Each post of a lifting column needs a top that closes it, carries the head plate and gives the crane a hold. Two of them lift a 1,750 kg column.

Origin at the post's centre, x fore and aft, y away from the carriage. The post is an I-section, 270 mm in x and 120 mm in y, with 15 mm flanges across its ends. The head plate lies on top as far as y = 60, and is held by M12 screws at x = ±75, y = ±30. Its 40 mm cable hole at (0, −30) must stay open.

While the carriage is lowered in, a flag 40 mm wide passes at x = −60 or +60, reaching to y = −55. If the carriage is driven into the head plate, 95 kN pulls on eight of these screws. 48 a year, used indoors.

A flat plate can do all three jobs, so the cap is laser-cut from 15 mm S355 and welded to the flanges. Its M12 threads are tapped after welding; at 95 / 8 = 12 kN each on average, 15 mm of thread is ample.

The lifting eye has to lie outside the head plate. The outer edge therefore bulges by 60 mm in an arc, with a 26 mm hole at y = 87. Each cap lifts 8.6 kN. Over the 240 mm between the flanges the cap bends to 8,600 × 240 / 4 / 3,900 = 132 MPa, at the section through the hole and the cable notch. A carriage driven into the head plate bends it harder: the two screws beside each flange pull with 95 / 4 = 23.75 kN, 45 mm from it, and the same section reaches 23,750 × 45 / 3,900 = 274 MPa. S355 yields at 355 MPa, so the cap holds if the screws share the pull evenly. The inner ones take more, so after such a run the caps are checked for a lasting bend.

Two notches open the inner edge. One, 50 mm wide and 50 mm deep, frees the cable hole. The other is 170 mm wide and 9 mm deep, and passes the flag with 4 mm to spare. It is symmetrical, so one cap fits every post.

CAD program (build123d, mm):

```python
"""Post cap. Closes a post; its bulge is the lifting lug."""

from build123d import *

EDGE = 0.4  # cut edges that a hand meets are dressed by so much with a flap disc before blasting
POST_Y = 310
POST_D = 270
FLANGE_W = 120
WEB_T = 10
POST_IN = POST_Y - FLANGE_W / 2
POST_X = POST_D / 2
WEB_IN = POST_Y - WEB_T / 2
POST_CAP_T, LUG_OUT, LUG_HOLE = 15, 60, 26
HEAD_SCREWS = [(x, POST_Y + y) for x in (-75, 75) for y in (-30, 30)]
RISER_Y, RISER_D = 280, 40
FLAG_X = -60
FLAG_W = 40
FLAG_T = 20
SWITCH_GAP = 4
CHEEK_T = 20
CHEEK_IN = 215
CHEEK_OUT = CHEEK_IN + CHEEK_T
POST_DEVICE_D = WEB_IN - CHEEK_OUT - FLAG_T - SWITCH_GAP
UP = (Align.CENTER, Align.CENTER, Align.MIN)


def shifted(points, dx=0, dy=0):
    return [(x + dx, y + dy) for x, y in points]


def rounds(points, d, z0, z1, mode=Mode.ADD):
    with Locations(*[(x, y, z0) for x, y in points]):
        Cylinder(d / 2, z1 - z0, align=UP, mode=mode)


def holes(points, d, z0, z1):
    rounds(points, d, z0, z1, Mode.SUBTRACT)


def outline(corners):
    """A sketch through corners (x, y), or (x, y, radius) where one is rounded."""
    with BuildSketch(mode=Mode.PRIVATE) as sketch:
        Polygon(*[c[:2] for c in corners], align=None)
        for c in corners:
            if len(c) > 2 and c[2]:
                fillet(sketch.vertices().sort_by_distance((c[0], c[1], 0))[0], c[2])
    return sketch.sketch


def oblong(x, y, w, h, r=0):
    return outline([(x - w / 2, y - h / 2, r), (x + w / 2, y - h / 2, r), (x + w / 2, y + h / 2, r), (x - w / 2, y + h / 2, r)])


def raise_(sketch, z0, z1, mode=Mode.ADD):
    extrude(Pos(0, 0, z0) * sketch, z1 - z0, dir=(0, 0, 1), mode=mode)


def window(x, y, w, h, r, z0, z1):
    raise_(oblong(x, y, w, h, r), z0, z1, Mode.SUBTRACT)


def dress(plate):
    """Chamfers the outline and the windows of a flat plate, on both of its faces."""
    chamfer(plate.edges().filter_by(Plane.XY), EDGE)


half = FLANGE_W / 2
with BuildPart() as p:
    with BuildSketch():
        with BuildLine():
            Polyline((-POST_X, half), (-POST_X, -half), (POST_X, -half), (POST_X, half))
            ThreePointArc((POST_X, half), (0, half + LUG_OUT), (-POST_X, half))
        make_face()
    extrude(amount=POST_CAP_T)
    dress(p)
    holes([(0, half + LUG_OUT / 2 - 3)], LUG_HOLE, 0, POST_CAP_T)
    holes(shifted(HEAD_SCREWS, 0, -POST_Y), 12, 0, POST_CAP_T)
    window(0, -half, RISER_D + 10, 2 * (RISER_Y - POST_IN) + RISER_D, 10, 0, POST_CAP_T)  # cable notch
    window(0, -half, FLAG_W + 10 - 2 * FLAG_X, 2 * (WEB_IN - POST_DEVICE_D - POST_IN), 4, 0, POST_CAP_T)  # passes the flag

result = p.part
```
